Two straight members in each aircraft, 24 a year, tie the front frame of the pod, which holds the steered nose leg, back to the wing saddle; a hard landing loads each with about 15 N, in pull or push. Measured forward from the main spar, each runs from the front frame's face at 357, through that 6 mm thick pair of plates, through a 3 mm frame at 97 to 100, and on under the saddle, whose flat underside offers a 12 mm long landing from 97 back to 85. Their centrelines lie 46 mm to each side, with the saddle's underside just above them, and at least 80 mm must stay clear between the pair so that a battery and a hand can pass; it is dry inside.

The push decides the section. Over the 251 mm between the frames, a 6 mm square spruce strip buckles at about π² x 10,000 x 108 / 251² = 170 N, more than ten times the load. It is light, glues well and comes as strip, so the only work is sawing it to 272 mm and sanding its end edges.

That length covers everything from the front frame's face to the end of the landing under the saddle. There the strip's flat top has 12 x 6 mm of glue, which sees 0.2 MPa at 15 N. A square section also gives flat glue faces in the frames. The pair leaves 86 mm clear between them. The end edges are sanded by 0.4 mm, so that the strip finds the frame holes when it is threaded in.

CAD program (CadQuery, mm):

```python
"""Nose longeron. Origin: the middle of its front end, at the front frame's face; z runs aft."""

import cadquery as cq

PLY = 3
FRONT_FRAME_Y = 357
MAIN_FRAME_Y = 100
STICK = 6
STICK_EASE = 0.4
NOSE_STICK_LAP = 12
NOSE_STICK_L = FRONT_FRAME_Y - MAIN_FRAME_Y + PLY + NOSE_STICK_LAP
length = NOSE_STICK_L

stick = (
    cq.Workplane("XY")
    .box(STICK, STICK, length, centered=(True, True, False))
    .edges("#Z")
    .chamfer(STICK_EASE)  # sanded, to find the frames' holes
)

result = stick
```
